A clear pane, 204 × 200 mm, is screwed to the front of a plastic rim, and something soft must lie between them to cushion the pane and keep dust out. Rain is not expected. Twelve spacers, 5 mm across, fix the gap at 2 mm. From the pane's centre they stand at y = ±93.5 with x = 0 and ±56, and at x = ±95.5 with y = 0 and ±56. Two 3 mm dowels cross the gap at x = ±93.5, y = 71. Light converging from the lenses fills x = ±87.5 and y = ±86 at this level and must not be shaded. The front faces the sun all day and is opened now and then to reach the controller. Quantity: five a year.

The spacers set the gap, so the seal only has to fill it with gentle pressure. Closed-cell EPDM sponge, 3 mm thick, is squeezed by a third to 2 mm. It stands sun and warmth and springs back after the front has been off.

The outside follows the pane, 204 × 200 mm. The band is 12 mm wide, leaving an opening of 180 × 176 mm that stays about 2 mm outside the light on every side.

Holes of 5.2 mm surround the spacers, so the sponge never gets under them and the gap stays true. They leave about 3 mm of sponge on the inner side. The dowels pass through 3.2 mm holes, which also hold the band in place while the pane goes on. There the inner side is narrowest, at 1.9 mm, but it stays unbroken all round.

It is cut in one piece from sheet by laser, so there are no corner joints to leak dust and no cutting die to buy.

The part in FreeCAD (millimetres):

```python
"""Gasket. Cushions the pane and keeps dust out; it is not meant as a seal against rain."""

import FreeCAD as App
import Part
from FreeCAD import Vector

DOWEL_D = 3
SLIP_FIT = 0.2
TUB_W = 194
TUB_WALL = 2
PAD_T = 5
PIN_Y = 71
FRAME_W = 204
FRAME_H = 200
STRIP_W = 13
FRAME_PITCH = 56
GASKET_T = 3
GASKET_W = 12
GASKET_HOLE = 5.2
FRAME_HOLES = [(k * FRAME_PITCH, s * (FRAME_H - STRIP_W) / 2) for s in (-1, 1) for k in (-1, 0, 1)] + [(s * (FRAME_W - STRIP_W) / 2, k * FRAME_PITCH) for s in (-1, 1) for k in (-1, 0, 1)]
PIN_HOLES = [(s * (TUB_W - TUB_WALL - PAD_T) / 2, PIN_Y) for s in (-1, 1)]

gasket = Part.makeBox(FRAME_W, FRAME_H, GASKET_T, Vector(-FRAME_W / 2, -FRAME_H / 2, 0))

opening = Part.makeBox(
    FRAME_W - 2 * GASKET_W,
    FRAME_H - 2 * GASKET_W,
    GASKET_T,
    Vector(-FRAME_W / 2 + GASKET_W, -FRAME_H / 2 + GASKET_W, 0),
)
corners = [e for e in opening.Edges if abs(e.CenterOfMass.z - GASKET_T / 2) < 1e-6]
opening = opening.makeFillet(1, corners)

holes = [Part.makeCylinder(GASKET_HOLE / 2, GASKET_T, Vector(x, y, 0)) for x, y in FRAME_HOLES]
holes += [Part.makeCylinder((DOWEL_D + SLIP_FIT) / 2, GASKET_T, Vector(x, y, 0)) for x, y in PIN_HOLES]

gasket = gasket.cut([opening] + holes)

result = gasket
Part.show(result)
```
